- Holds a downward terrain radar under the rear cross tube of a drone's landing gear.
- Cross tube: 20 mm diameter, level, with two M5 through-bolts 60 mm apart, running fore and aft through crush sleeves.
- Radar: 104 × 92 × 38 mm, 0.24 kg, two M4 threads 60 mm apart on its top face. Its socket is on the same face, 25 mm behind the screw line.
- The radar sits ahead of the tube, its top 100 to 130 mm below the tube's axis.
- It must look 8° ahead of straight down, because the aircraft pitches nose down in cruise.
- Hard landings: allow 10 g.
- Wet and dusty; 300 needed each year.

A strip with a single bend joins a vertical bolt face to a nearly level radar face. It is laser cut from 3 mm 5052-H32, a sheet grade that bends at an inside radius of one thickness, then tumbled and anodised.

The strip is 90 mm wide, which leaves 15 mm outside each screw line. Its upright leg lies on the front of the tube and runs to 122 mm below the axis. The foot then goes 112 mm forward and rises by 8°, so the angle of the bend alone aims the radar; no wedge is needed.

At 10 g the radar pulls with 24 N, 60 mm from the bend. That is 1.4 N·m on a section of 135 mm³, about 10 MPa.

A 12 mm hole over the socket lets the plug through, so the radar can be unplugged without taking it off.

CAD program (build123d, mm):

```python
"""Radar bracket."""

import math
from functools import cache
from build123d import *

CLEAR = {3: 3.4, 4: 4.5, 5: 5.5, 6: 6.6, 8: 9, 10: 10.5}
SENSOR_HOLE = 12
BRACE_D = {-1: 28, 1: 20}
BRACKET_T, BRACKET_WIDE, BRACKET_BOLT_X, BRACKET_DROP, BRACKET_ARM, BRACKET_TILT = 3, 90, 30, 122, 112, -8  # the radar looks ahead, against the pitch in cruise
RADAR_LEAD_Y = 25
Y = Vector(0, 1, 0)
Z = Vector(0, 0, 1)
SIDES = (1, -1)


def sin(degrees):
    return math.sin(math.radians(degrees))


def cos(degrees):
    return math.cos(math.radians(degrees))


def point(place, *xyz):
    return (place * Pos(Vector(*xyz))).position


def way(place, *xyz):
    return point(place, *xyz) - place.position


def hole(at, along, d, deep):
    add(Solid.make_cylinder(d / 2, deep, Plane(Vector(at), z_dir=Vector(along))), mode=Mode.SUBTRACT)


def folded(line, t, plane, half):
    """Sheet along a centre line, bent at an inside radius of its thickness."""
    with BuildSketch(plane) as section:
        with BuildLine():
            FilletPolyline(*line, radius=1.5 * t)
        trace(line_width=t)
    extrude(section.sketch, half, both=True)


BRACKET_Y = -BRACE_D[1] / 2 - BRACKET_T / 2
BRACKET_LINE = [(BRACKET_Y, 14), (BRACKET_Y, -BRACKET_DROP), (BRACKET_Y - BRACKET_ARM * cos(BRACKET_TILT), -BRACKET_DROP - BRACKET_ARM * sin(BRACKET_TILT))]
BRACKET_PAD = Pos(0, *BRACKET_LINE[1]) * Rot(X=BRACKET_TILT) * Pos(0, -60, -BRACKET_T / 2)


@cache
def make_radar_bracket():
    with BuildPart() as bracket:
        folded(BRACKET_LINE, BRACKET_T, Plane.YZ, BRACKET_WIDE / 2)
        for side in SIDES:
            hole((side * BRACKET_BOLT_X, 0, 0), -Y, CLEAR[5], BRACE_D[1])
            hole(point(BRACKET_PAD, side * BRACKET_BOLT_X, 0, 0), way(BRACKET_PAD, Z), CLEAR[4], BRACKET_T)
        hole(point(BRACKET_PAD, 0, RADAR_LEAD_Y, 0), way(BRACKET_PAD, Z), SENSOR_HOLE, BRACKET_T)
    return bracket.part


result = make_radar_bracket()
```
